Behind each driven wheel of a delivery robot, two gears bring the motor's drive down to the axle. This part houses them and carries the wheel's load up to the steering yoke.

Datum: axle centre, in the yoke's face; z runs toward the motor.

- Gears: 48 mm across, at heights 0 and 45 mm, hubs from z = 10 to 29, in grease.
- Axle bearing 12 x 28 x 8 at z = 29 to 37. A separate lid on the wheel side carries the second.
- Gearmotor, centred at height 45, seated at z = 40: pilot 36 x 4, flange 62 square, four M4 screws on a 50 mm square.
- Yoke face: 64 mm wide, heights 87 to 105. M6 threads at x = ±24, height 96; 4 mm pins at x = ±10, height 92.5, standing 5 proud; the one at x = +10 is a diamond pin, which gives along x.
- Knocks of 1 kN at the axle.
- Nothing lower than 35 mm below the axle.
- Rain and grit; 120 a year.

One 6061 block, 64 x 134 x 40 mm, is open toward the wheel. The gear room, the axle's bearing seat and the motor's pilot bore can all be cut from that side in one set-up, which keeps the 45 mm gear distance true.

The pocket stops 6 mm short of the back. That floor takes the 4 mm pilot and the gearhead's M4 threads. A 34 mm boss deepens the bearing seat to 8 mm, with a 3 mm lip behind it. Pocket corners of 6.5 mm let a stout 12 mm cutter reach 34 mm down, except round the boss: it leaves 8.5 mm to the wall below it, so an 8 mm cutter takes the last 5 mm there. The side walls are 3.5 mm, or 2 mm beside the lid's 4 mm deep recess, and a shallow slot in each takes 0.5 mm.

A sideways 1 kN knock levers on the yoke joint: 1,000 x 105 / 9 = 11.7 kN, or 5.8 kN for each M6 screw, within a stainless screw's proof load of about 9 kN. Counterbores 12 mm deep let 40 mm screws reach 12 mm into the yoke.

Tumbling finishes it.

The model, in build123d:

```python
"""Gear case."""

import math
from itertools import product as combined
from typing import NamedTuple
from build123d import *

AXLE_Z = 75
DROP = 45  # from the wheel motor down to the axle
PITCH = {2: 0.4, 2.5: 0.45, 3: 0.5, 4: 0.7, 5: 0.8, 6: 1, 8: 1.25}  # metric coarse
CLEARANCE = {2.5: 2.9, 3: 3.4, 4: 4.5, 5: 5.5, 6: 6.6}
BEARINGS = {688: (8, 16, 5), 6900: (10, 22, 6), 6001: (12, 28, 8), 6004: (20, 42, 12)}  # ISO 15: bore, outside, width
UP = (0, 0, 1)
DOWN = (0, 0, -1)
NORTH = (0, 1, 0)


class Holes(NamedTuple):
    """Like holes that open toward one side of a piece."""
    way: tuple
    at: list
    d: float
    depth: float
    kind: str = "drill"  # or tap, ream
    through: bool = True
    sink: float = 0  # diameter of the 90 degree countersink
    bore: tuple = ()  # counterbore: diameter, depth
    lead: float = 1  # a blind hole is drilled so much deeper than it is reamed

    @property
    def drill_d(self):
        return round({"drill": self.d, "ream": self.d - 0.2, "tap": self.d - PITCH.get(self.d, 0)}[self.kind] + 1e-6, 2 if self.d < 3 else 1)

    @property
    def drill_depth(self):
        return self.depth + (0 if self.through else {"drill": 0, "ream": self.lead, "tap": 2 * PITCH.get(self.d, 0)}[self.kind])


def tapped(way, at, m, depth, through=False):
    return Holes(way, at, m, depth, "tap", through, m + 0.4)


def reamed(way, at, d, depth, through=False):
    return Holes(way, at, d, depth, "ream", through, d + 0.6)


def passing(way, at, m, depth, sunk=False, bore=()):
    """Clearance holes for screws; sunk: for an ISO 10642 head."""
    return Holes(way, at, CLEARANCE[m], depth, sink=2.24 * m * sunk, bore=bore)


def both(v):
    return -v, v


def spots(x, y, z):
    """All points of these coordinates; each is a number or several."""
    return list(combined(*(v if isinstance(v, (tuple, list)) else (v,) for v in (x, y, z))))


YOKE_Z = 162
YOKE_T = 18
CASE_W = 64
CASE_T = 40
CASE_BELOW = 29
CASE_EDGE = 3
CASE_ABOVE = YOKE_Z + YOKE_T - AXLE_Z
CASE_FLOOR, CASE_POCKET = 34, [(15.5, -25.5), (28.5, -12.5), (28.5, 72), (15, 84)]  # half of the greased gear room
CASE_LID, CASE_LID_T, CASE_LID_R = (30, -27, 86), 4, 5  # set on liquid gasket
CASE_SLOT, CASE_SLOT_AT = (45, 3, 0.5), (27.5, 33)  # a shallow slot in each narrow side: length, width, depth; y, z
CASE_LID_SCREWS = spots(both(25), (-22, 81), 0)
GEAR_AT = 10
GEAR_L = 19
AXLE_D, AXLE_BEARING_D, AXLE_BEARING_W = BEARINGS[6001]
AXLE_LIP = 24
AXLE_BOSS = 34
HEAD_PILOT = 36
HEAD_SCREW_SQUARE = 50
YOKE_SCREW_X, YOKE_DOWEL_X, YOKE_DOWEL_Z = 24, 10, 5.5
CASE_HOLES = [tapped(DOWN, [(x, y, CASE_LID_T) for x, y, _ in CASE_LID_SCREWS], 3, 8),
              reamed(DOWN, spots(both(YOKE_DOWEL_X), YOKE_Z + YOKE_DOWEL_Z - AXLE_Z, 0), 4, 6.5),
              tapped(UP, spots(both(HEAD_SCREW_SQUARE / 2), [DROP + v for v in both(HEAD_SCREW_SQUARE / 2)], CASE_T), 4, CASE_T - CASE_FLOOR, True),
              passing(UP, spots(both(YOKE_SCREW_X), CASE_ABOVE - YOKE_T / 2, CASE_T), 6, CASE_T, bore=(11, 12))]


def block(x, y, z, mode=Mode.ADD):
    """A box between the given bounds."""
    with Locations((sum(x) / 2, sum(y) / 2, sum(z) / 2)):
        Box(abs(x[1] - x[0]), abs(y[1] - y[0]), abs(z[1] - z[0]), mode=mode)


def peg(start, way, d, length, mode=Mode.ADD, end_d=None):
    """A cylinder or cone from a point along a way."""
    with Locations(Plane(start, z_dir=way)):
        if end_d is None:
            Cylinder(d / 2, length, align=(Align.CENTER, Align.CENTER, Align.MIN), mode=mode)
        else:
            Cone(d / 2, end_d / 2, length, align=(Align.CENTER, Align.CENTER, Align.MIN), mode=mode)


def chamfered(profile):
    """The corners of a profile, with its chamfers worked in."""
    points = []
    for before, (r, z, *edge), after in zip(profile[-1:] + profile[:-1], profile, profile[1:] + profile[:1]):
        for other in (before, after) if edge and edge[0] else ():
            share = edge[0] / math.dist((r, z), other[:2])
            points.append((r + (other[0] - r) * share, z + (other[1] - z) * share))
        points += [] if edge and edge[0] else [(r, z)]
    return points


def outline(points, plane=Plane.XY, radius=0, grow=0):
    """A sketch of one polygon, with rounded corners, grown or shrunk."""
    turning = sum(a[0] * b[1] - a[1] * b[0] for a, b in zip(points, [*points[1:], points[0]]))
    with BuildSketch(plane) as sketch:
        Polygon(*(points if turning > 0 else points[::-1]), align=None)
        if radius:
            fillet(sketch.vertices(), radius)
        if grow:
            offset(amount=grow, kind=Kind.INTERSECTION)
    return sketch.sketch


def mirrored(half, axis=0):
    """A whole outline from its half."""
    return [*half, *((-x, y) if axis == 0 else (x, -y) for x, y in half[::-1] if (x, y)[axis])]


def rounded_slab(x, y, z, radius, mode=Mode.ADD):
    extrude(outline([(x[0], y[0]), (x[1], y[0]), (x[1], y[1]), (x[0], y[1])], Plane.XY.offset(z[0]), radius), z[1] - z[0], mode=mode)


def turned(profile, mode=Mode.ADD):
    revolve(outline(chamfered(profile), Plane.XZ), Axis.Z, mode=mode)


def seat(at, way, d, depth, edge=0.4):
    """A bored seat with its lead-in."""
    inward = tuple(-v for v in way)
    peg(at, inward, d, depth, Mode.SUBTRACT)
    peg(at, inward, d + 2 * edge, edge, Mode.SUBTRACT, d)


def drill(*sets):
    for holes in sets:
        r, core, deep = holes.d / 2, holes.drill_d / 2, holes.drill_depth
        mouth = [(holes.bore[0] / 2, 0), (holes.bore[0] / 2, -holes.bore[1]), (r, -holes.bore[1])] if holes.bore else [(holes.sink / 2, 0), (r, r - holes.sink / 2)] if holes.sink else [(r, 0)]
        floor = [(0, -deep)] if holes.through else [(core, -holes.depth), (core, -deep), (0, -deep - 0.6 * core)]
        with BuildPart(mode=Mode.PRIVATE) as bit:
            turned(list(dict.fromkeys([(0, 0), *mouth, (r, -holes.depth), *floor])))
        add([Plane(at, z_dir=holes.way).location * bit.part for at in holes.at], mode=Mode.SUBTRACT)


with BuildPart() as case:
    block(both(CASE_W / 2), (-CASE_BELOW, CASE_ABOVE), (0, CASE_T))
    chamfer(case.edges().filter_by(Axis.X).group_by(Axis.Z)[-1], CASE_EDGE)
    rounded_slab(both(CASE_LID[0]), CASE_LID[1:], (0, CASE_LID_T), CASE_LID_R, Mode.SUBTRACT)
    extrude(outline(mirrored(CASE_POCKET), radius=6.5), CASE_FLOOR, mode=Mode.SUBTRACT)
    peg((0, 0, GEAR_AT + GEAR_L), UP, AXLE_BOSS, CASE_FLOOR - GEAR_AT - GEAR_L)
    seat((0, 0, GEAR_AT + GEAR_L), DOWN, AXLE_BEARING_D, AXLE_BEARING_W)
    seat((0, 0, CASE_T), UP, AXLE_LIP, CASE_T - CASE_FLOOR)
    seat((0, DROP, CASE_T), UP, HEAD_PILOT, CASE_T - CASE_FLOOR)
    for side in both(1):
        with BuildSketch(Plane((side * CASE_W / 2, *CASE_SLOT_AT), x_dir=NORTH, z_dir=(side, 0, 0))):
            SlotOverall(*CASE_SLOT[:2])
        extrude(amount=-CASE_SLOT[2], mode=Mode.SUBTRACT)
    drill(*CASE_HOLES)

result = case.part
```
